A small gear motor turns the sensor head of a drone through one pair of gears, and this is the driving gear.

- Shaft: 2 mm, with a flat 0.6 mm from its centre. The flatted end reaches 2.7 mm from the motor's face.
- Driven wheel: 32 teeth, module 0.5, 20° pressure angle, 2.5 mm wide, in PA6. Its axis is 12.1 mm from the shaft's, and its lower face is 0.2 mm above the motor's.
- Ratio 2:1.
- A housing boss lies 3.1 mm above the motor's face.
- The head takes up to 5 mN m and turns at one turn a second, endlessly.
- It must run without grease and go on by hand, with no adhesive near the motor's bearing.

Yearly need: 60,000.

A 2:1 ratio against 32 teeth gives 16 teeth of module 0.5: 8 mm pitch diameter and 9 mm over the tips. The nominal centre distance is 12.0 mm. The wheel stands at 12.1, and I thin the teeth by 0.08 mm as well, so that moulding scatter can't jam the pair.

The load is small. 5 N mm on the wheel's 8 mm pitch radius is 0.63 N at the tooth, and 0.63/(2.5 x 0.5 x 0.3) = 1.7 MPa. Moulded PA6 takes that easily and runs dry.

The gear is 2.5 mm wide, like the wheel, and fills the shaft from 0.2 mm above the motor to its end. The bore is 1.97 mm with a matching flat. It pushes on by hand and the flat drives it. The boss above leaves 0.4 mm, too little for it to climb off, so it needs neither screw nor adhesive.

The model, in CadQuery:

```python
"""Turret pinion. Its lower face lies on z = 0, which is 0.2 mm above the motor's face."""

import math
import cadquery as cq

GEAR_SHAFT = 2
GEAR_FLAT = 0.6
MODULE = 0.5
PINION_TEETH = 16
GEAR_WIDTH = 2.5


def flatted(d, flat, height):
    """A round with one flat, that far from the axis toward +x."""
    beyond = cq.Workplane("XY", origin=(flat, 0, 0)).box(d, 2 * d, height, centered=(False, True, False))
    return cq.Workplane("XY").circle(d / 2).extrude(height).cut(beyond)


def polar(radius, angle):
    return radius * math.cos(math.radians(angle)), radius * math.sin(math.radians(angle))


def involute(base, r):
    angle = math.acos(min(base / r, 1))
    return math.degrees(math.tan(angle) - angle)


def spur(teeth, backlash=0.08):
    """An involute outline with a pressure angle of 20 degrees and a tooth on +x."""
    pitch = MODULE * teeth / 2
    base, root, tip = pitch * math.cos(math.radians(20)), pitch - 1.25 * MODULE, pitch + MODULE
    middle = (max(base, root) + tip) / 2

    def half(r):
        return 90 / teeth - math.degrees(backlash / 2 / pitch) + involute(base, pitch) - involute(base, r)

    outline = cq.Workplane("XY")
    for k in range(teeth):
        up, down = (
            [polar(r, 360 * k / teeth + way * half(r)) for r in (root, middle, tip)]
            for way in (-1, 1)
        )
        outline = outline.lineTo(*up[0]) if k else outline.moveTo(*up[0])
        outline = (
            outline.threePointArc(up[1], up[2])
            .lineTo(*down[2])
            .threePointArc(down[1], down[0])
        )
    return outline.close()


pinion = (
    spur(PINION_TEETH)
    .extrude(GEAR_WIDTH)
    .rotate((0, 0, 0), (0, 0, 1), 180 / PINION_TEETH)
    .cut(flatted(GEAR_SHAFT - 0.03, GEAR_FLAT, GEAR_WIDTH))
)

result = pinion
```
